A mains power strip needs a 570 mm long outer body that holds a row of plastic inserts, open to the front. Measured from the front face and the centreline, each insert has a neck 40.2 mm wide down to 1.4 mm depth, then a body 41.7 mm wide that must rest on something at 19.7 mm. Some also have hooks that start 25 mm deep and reach outward from 16.7 mm off centre. End plates with 3.2 mm holes, 19 mm each side of centre and 22.2 mm deep, close both ends. Live metal reaches 40.1 mm deep and needs 3 mm of air. An M4 earth stud with a flush 5.5 mm, 90 degree head sits in the back, 7 mm from one end and 6 mm off centre. The end plates are screwed to a rack 14.5 mm beyond each end of the body, so 599 mm apart, and the body takes an 80 N push anywhere. The section may be 50 mm square; 50,000 a year, light and cheap.

A constant section 570 mm long suits extrusion, and 6063-T6 keeps it near 285 g. The walls are 1.2 mm and the outside is 44.4 mm square. That leaves 42 mm inside for the 41.7 mm bodies and puts the back wall 3.1 mm from live metal.

The front opening is 40.5 mm, so the 1.1 mm lips lap each insert body by 0.6 mm. A ridge on each side runs from 19.7 to 24.7 mm deep. Its front is the shelf for the inserts, and its back catches the hooks with 0.3 mm to spare.

Each ridge holds a 2.3 mm bore in line with the end plates' holes, for thread-forming screws. A 1.4 mm mouth keeps the bore open, so the die needs no core.

The 80 N push at mid-span gives 12 Nm and about 10 MPa. Apart from sawing to length, the only machining is the countersunk stud hole. Shallow grooves, 0.2 mm deep, line the sides.

CAD program (FreeCAD, mm):

```python
"""Housing."""

import FreeCAD as App
import Part
from FreeCAD import Vector

SIDE, WALL = 44.4, 1.2
OPENING, LIP, LIP_CHAMFER = 40.5, 1.1, 1
GROOVES, GROOVE_W, GROOVE_H = (9.5, 12.5, 33, 35.5, 38.5, 41), 0.6, 0.2
PORT_Y, PORT_D, PORT_MOUTH = 19, 2.3, 1.4  # screw ports at half depth, section
SHELF_Y, SHELF_Z = 17, 19.7  # the ports' front faces carry the inserts
BLANK, SURGE, BLOCK, FILLERS = 42, 84, 128, (10, 3, 5)
SOCKETS_X = 2 * BLANK + SURGE
SOCKETS_END = SOCKETS_X + 3 * BLOCK
LENGTH = SOCKETS_END + sum(FILLERS)
STUD_X = LENGTH - 7
STUD_Y = 6
STUD_D = 4
STUD_HEAD = 5.5


def bar(y, z, width, height):
    """Full-length bar centred on y, z."""
    return Part.makeBox(
        LENGTH, width, height, Vector(0, y - width / 2, z - height / 2)
    )


def long_edges(shape):
    return [e for e in shape.Edges if e.BoundBox.XLength > LENGTH / 2]


body = bar(0, SIDE / 2, SIDE, SIDE)
body = body.makeChamfer(
    LIP_CHAMFER, [e for e in long_edges(body) if e.CenterOfMass.z < 0.01]
)
body = body.makeFillet(
    0.8, [e for e in long_edges(body) if e.CenterOfMass.z > SIDE - 0.01]
)
cavity = bar(0, (LIP + SIDE - WALL) / 2, SIDE - 2 * WALL, SIDE - WALL - LIP)
cavity = cavity.makeFillet(0.3, long_edges(cavity))
opening = bar(0, 0, OPENING, 4 * LIP)

reach = SIDE / 2 - SHELF_Y
shelf = bar(SHELF_Y + reach / 2, SIDE / 2, reach, SIDE - 2 * SHELF_Z)
shelf = shelf.makeFillet(
    0.5, [e for e in long_edges(shelf) if e.CenterOfMass.y < SHELF_Y + 0.01]
)
ports = [
    Part.makeCylinder(
        PORT_D / 2, LENGTH, Vector(0, s * PORT_Y, SIDE / 2), Vector(1, 0, 0)
    )
    for s in (-1, 1)
]
mouths = [
    bar(s * SHELF_Y, SIDE / 2, 2 * (PORT_Y - SHELF_Y), PORT_MOUTH) for s in (-1, 1)
]
grooves = [
    bar(s * SIDE / 2, z, 2 * GROOVE_H, GROOVE_W) for s in (-1, 1) for z in GROOVES
]

housing = body.cut(cavity).cut(opening)
housing = housing.fuse(shelf).fuse(shelf.mirror(Vector(0, 0, 0), Vector(0, 1, 0)))
housing = housing.removeSplitter()
for tool in ports + mouths + grooves:
    housing = housing.cut(tool)

stud_hole = Part.makeCylinder(
    STUD_D / 2, 2 * WALL, Vector(STUD_X, STUD_Y, SIDE - 2 * WALL)
)
stud_sink = Part.makeCone(
    0, STUD_HEAD / 2, STUD_HEAD / 2, Vector(STUD_X, STUD_Y, SIDE - STUD_HEAD / 2)
)

result = housing.cut(stud_hole).cut(stud_sink).removeSplitter()
Part.show(result)
```
